Each plug-in wing of a drone slides on to two tubes, which carry all bending. Something must stop it sliding off again. This part stands out from the body, enters the wing and receives a thumb screw from above. Datum: the screw's axis; outboard is positive.

- Body rib: 3 mm plywood, from -15 to -12 mm; it may be slotted to suit.
- Wing rib and the block behind it: openings 15 mm wide and 5 mm high, from -12 to +9 mm.
- Nothing may reach beyond +11 mm.
- Screw: M4 x 20. Measured down from its seat, the rib's opening runs from 12.5 to 17.5 mm and the block's from 13 to 18 mm.
- Load: a 1.9 kg wing pulled outward at 10 g, shared by two locks, 93 N each.
- Fitted and released daily, outdoors.
- Four per aircraft, 600 a year.

At 93 N strength is not the difficulty; thread wear and a sure grip on thin plywood are. A plate of 7075-T6, 4 mm thick, gives the M4 thread nearly six turns. The outline is laser-cut, the hole tapped, and the piece tumbled and anodised.

The shape is a T. Its stem is 14 mm wide, which leaves 1 mm of play in the wing's openings; in height there is 0.5 mm. So the tubes locate the wing and the lock doesn't fight them. The head is 24 mm wide and 8 mm long. It bears on the inner face of the body rib with a 5 mm shoulder each side, about 40 mm² in all, or 2.4 MPa on the wood. An outward pull therefore seats it harder. The head can't stop a push inward, as when a wing is slid on, so the tongue is also glued into the body rib's slot.

The stem ends 8 mm past the screw's axis. Rounded corners of 3 mm help it find the opening.

The model, in build123d:

```python
"""Lock tongue."""

from build123d import *

PLY = 3
ROOT_X = 227
LOCK_X = 239
TONGUE_W = 14
TONGUE_T = 4

heel = ROOT_X - PLY - LOCK_X
with BuildPart() as tongue:
    with BuildSketch() as outline:
        with Locations((heel, 0)):
            Rectangle(8 - heel, TONGUE_W, align=(Align.MIN, Align.CENTER))
            Rectangle(8, TONGUE_W + 10, align=(Align.MAX, Align.CENTER))
        fillet(outline.vertices().group_by(Axis.X)[0] + outline.vertices().group_by(Axis.X)[-1], 3)
    extrude(amount=TONGUE_T / 2, both=True)
    Hole(2)

result = tongue.part
```
